Where the robot's right pillar meets its head, a steel tab and a cable show. Please cover them with something that looks grown from the pillar, with no visible screws.

Coordinates: x from the robot's middle toward the right pillar, y rearward from the drive axle, z from the floor. The pillar's inner face is at x 209 and has an opening from y 102 to 188 and z 1066 to 1106. The head's flat underside passes through y 22, z 1069 and rises 10 degrees rearward. The tab's top lies parallel to it, 3 mm lower, and ends at x 129. Two 10 mm steel sleeves cross that gap at x 138, y 119 and 144; they carry the clamping force. The tab is 3 mm thick; its end reaches from y 109 to 155, with 8 mm corners, and the screws stand out 3 mm under it. The cable leaves the opening and enters a 20 mm hole in the head at x 168, y 167. The head's side stands about 13 mm off the pillar.

Indoors, wiped daily, touched by hands. 2,000 a year.

This is a shaped shell seen from the dining side, so it is injection moulded in dark PC-ABS V0 with 3 mm walls.

The 3 mm gap between head and tab does the fastening. The fairing's top is a flat 3 mm plate that lies in it and is trapped when the head is screwed down, so no screw shows. The plate starts at x 116, 13 mm past the tab's end, and hides it. It stops at x 150, because the cable's hole begins at x 158.

Two notches, 10.8 mm wide, pass the sleeves. They are open and flare toward the pillar, so the core can draw out that way without a slide.

At the pillar the outline is larger than the opening all round. From there the body climbs inward at 26.5 degrees and narrows with 1.5 degrees of draft. Its upper edge sweeps up in a small hollow toward the head's side, with a gap of 0.6 mm to the head.

The outline's front lower corner has a radius of 20 mm. With 24 mm, as at the rear, the shell's inner wall would run 0.2 mm into the front corner of the tab's end; 20 mm leaves 0.6 mm of room there.

The model, in FreeCAD:

```python
"""Right neck fairing. Here x points toward the left pillar, so the piece lies at negative x; y and z are as in the brief."""

import math
import FreeCAD as App
import Part
from FreeCAD import Vector

WALL = 3  # of all covers
GAP = 0.6  # between covers
DRAFT = 1.5
PILLAR_X = 209  # the pillars' inner faces
FACE_AT = (0, 50, 1173.5)
FACE_TILT = 25.5
BEZEL = (398, 213, 20, 57)  # width, height, depth, corner
HEAD_REAR_Y = 262
HEAD_REAR = (386, 118, 46)  # width, height, corner
HEAD_FLOOR_TILT = 10
HEAD_ROUND = 28
HEAD_SCREWS = [(138, 98), (138, 124)]  # on the head's floor
SLEEVE = (10, 5.3)  # steel spacers take the clamp of the head's screws past the plastic: outside, bore
NECK_SLOPE = 26.5
NECK_OUTLINE = [(105, 1031, 20), (164, 1041, 24), (206, 1116, 10), (80, 1078, 10)]  # on the pillar's inner face; the first corner clears the tab's end
NECK_BLEND = (6, 4, 45)  # its top sweeps up into the head's side: rise, radius, slope
NECK_SEAM = [(181.5, 60, 1086), (191.5, 215, 1128)]  # the blend's corner, carried on past both ends
NECK_SEAT_X = (116, 146, 150)  # the fairing's top, clamped under the head: tip, edge, end of its ramp


def slope(degrees):
    return math.tan(math.radians(degrees))


def sin(degrees):
    return math.sin(math.radians(degrees))


def cos(degrees):
    return math.cos(math.radians(degrees))


def plane(origin, x_dir, z_dir):
    return App.Placement(origin, App.Rotation(x_dir, z_dir.cross(x_dir), z_dir, "ZXY"))


def offset(on, distance):
    """A plane moved along its normal."""
    return on * App.Placement(Vector(0, 0, distance), App.Rotation())


def oblong(width, height, radius=0, at=(0, 0)):
    return [(at[0] + u * width / 2, at[1] + v * height / 2, radius) for u, v in ((-1, -1), (1, -1), (1, 1), (-1, 1))]


def contour(corners, inset, on):
    """A closed outline through (u, v, radius) corners, drawn in by inset, on a plane."""
    points = [Vector(u, v, 0) for u, v, _ in corners]
    hand = math.copysign(1, sum(a.cross(b).z for a, b in zip(points, points[1:] + points[:1])))
    runs = []
    for k, (here, (_, _, radius)) in enumerate(zip(points, corners)):
        come = (here - points[k - 1]).normalize()
        go = (points[(k + 1) % len(points)] - here).normalize()
        turn = math.atan2(come.cross(go).z, come.dot(go))
        here = here + Vector(-(come + go).y, (come + go).x, 0) * (hand * inset / (1 + math.cos(turn)))
        if radius:
            radius = max(radius - inset * hand * math.copysign(1, turn), 0.4)
            reach = radius * abs(math.tan(turn / 2))
            middle = here + (go - come).normalize() * (radius / math.cos(turn / 2) - radius)
            runs.append([here - come * reach, middle, here + go * reach])
        else:
            runs.append([here])
    runs, edges = [[on.multVec(p) for p in run] for run in runs], []
    for run, after in zip(runs, runs[1:] + runs[:1]):
        if len(run) == 3:
            edges.append(Part.Arc(*run).toShape())
        edges.append(Part.LineSegment(run[-1], after[0]).toShape())
    return Part.Wire(edges)


def prism(corners, on, start, end):
    """An outline swept square to a plane from start to end."""
    face = Part.Face(contour(corners, 0, offset(on, start)))
    return face.extrude(on.Rotation.multVec(Vector(0, 0, end - start)))


X = Vector(1, 0, 0)
Y = Vector(0, 1, 0)
Z = Vector(0, 0, 1)
ALONG = plane(Vector(0, 0, 0), X, -Y)  # (x, z) outlines, swept toward the front
FACE = plane(Vector(*FACE_AT), X, Vector(0, -cos(FACE_TILT), sin(FACE_TILT)))
HEAD_FLOOR = plane(FACE.multVec(Vector(0, -BEZEL[1] / 2, -BEZEL[2])), X, Vector(0, -slope(HEAD_FLOOR_TILT), 1))
NECK_WAY = Vector(-1, 0, slope(NECK_SLOPE))


def head_skin(depth=0.0):
    width, height, corner = HEAD_REAR
    floor = HEAD_FLOOR.Base.z + (HEAD_REAR_Y - HEAD_FLOOR.Base.y) * slope(HEAD_FLOOR_TILT)
    way = -HEAD_FLOOR.Rotation.multVec(Y).dot(FACE.Rotation.multVec(Z))  # the floor meets the face at a slant
    front = contour(oblong(BEZEL[0], BEZEL[1] - 2 * depth * (1 / way - 1) / 2, BEZEL[3], (0, depth * (1 / way - 1) / 2)), depth, offset(FACE, -BEZEL[2]))
    back = contour(oblong(width, height, corner, (0, floor + height / 2 + depth * (1 / cos(HEAD_FLOOR_TILT) - 1 - slope(HEAD_FLOOR_TILT)))), depth, offset(ALONG, depth - HEAD_REAR_Y))
    body = Part.makeLoft([front, back], True, True)
    rear = max(body.Faces, key=lambda f: f.CenterOfMass.y)
    return body.makeFillet(HEAD_ROUND - depth, rear.Edges)


def neck_skin(depth=0.0, rise=0.0):
    feet, tops = NECK_OUTLINE[:2], NECK_OUTLINE[2:]
    outline = [*feet, *((y + rise * (y - v) / (z - w), z + rise, r + rise * share) for (y, z, r), (v, w, _), share in zip(tops, feet[::-1], (0.55, 1)))]
    return Part.makeLoft([contour(outline, depth * 1.1 + run * slope(DRAFT), plane(X * PILLAR_X + NECK_WAY * run, Y, X)) for run in (-14, 125)], True, True)


def neck_blend():
    """The hollow in the neck's top."""
    _, radius, steep = NECK_BLEND
    start, end = [Vector(*p) for p in NECK_SEAM]
    section = [(0, 0, radius), (60, -60 * slope(NECK_SLOPE + 1), 0), (60, 40, 0), (40 / slope(steep), 40, 0)]
    return Part.Face(contour(section, 0, plane(start, X, -Y))).extrude(end - start)


def neck_slots():
    """The notches that the head's sleeves pass; they flare toward the pillar."""
    r = SLEEVE[0] / 2 + 0.4
    return [prism([(x - r, y - r, 3), (x + 16, y - r - 2.6, 0), (x + 16, y + r + 2.6, 0), (x - r, y + r, 3)], HEAD_FLOOR, -WALL, 0) for x, y in HEAD_SCREWS]


def make_left_neck():
    """The fairing between pillar and head; its top is clamped between the head and the pillar's tab."""
    tip, edge, end = NECK_SEAT_X
    section = [(tip, 0, 0), (tip, -WALL, 0), (end, -WALL, 0), (end, -WALL / 2, 0), (edge, 0, 0)]
    skin = neck_skin(rise=NECK_BLEND[0])
    neck = skin.common(Part.makeBox(PILLAR_X - 0.2 - tip, 300, 300, Vector(tip, 0, 900)))
    for hollow in (neck_blend(), neck_skin(WALL), head_skin(-GAP), prism(oblong(2 * edge, 600), HEAD_FLOOR, -1, 60)):
        neck = neck.cut(hollow)
    seat = prism(section, plane(HEAD_FLOOR.Base, X, -HEAD_FLOOR.Rotation.multVec(Y)), -300, 0)
    neck = neck.fuse(skin.common(seat)).removeSplitter()
    for slot in neck_slots():
        neck = neck.cut(slot)
    return neck


piece = make_left_neck()

result = piece.mirror(Vector(0, 0, 0), X)
Part.show(result)
```
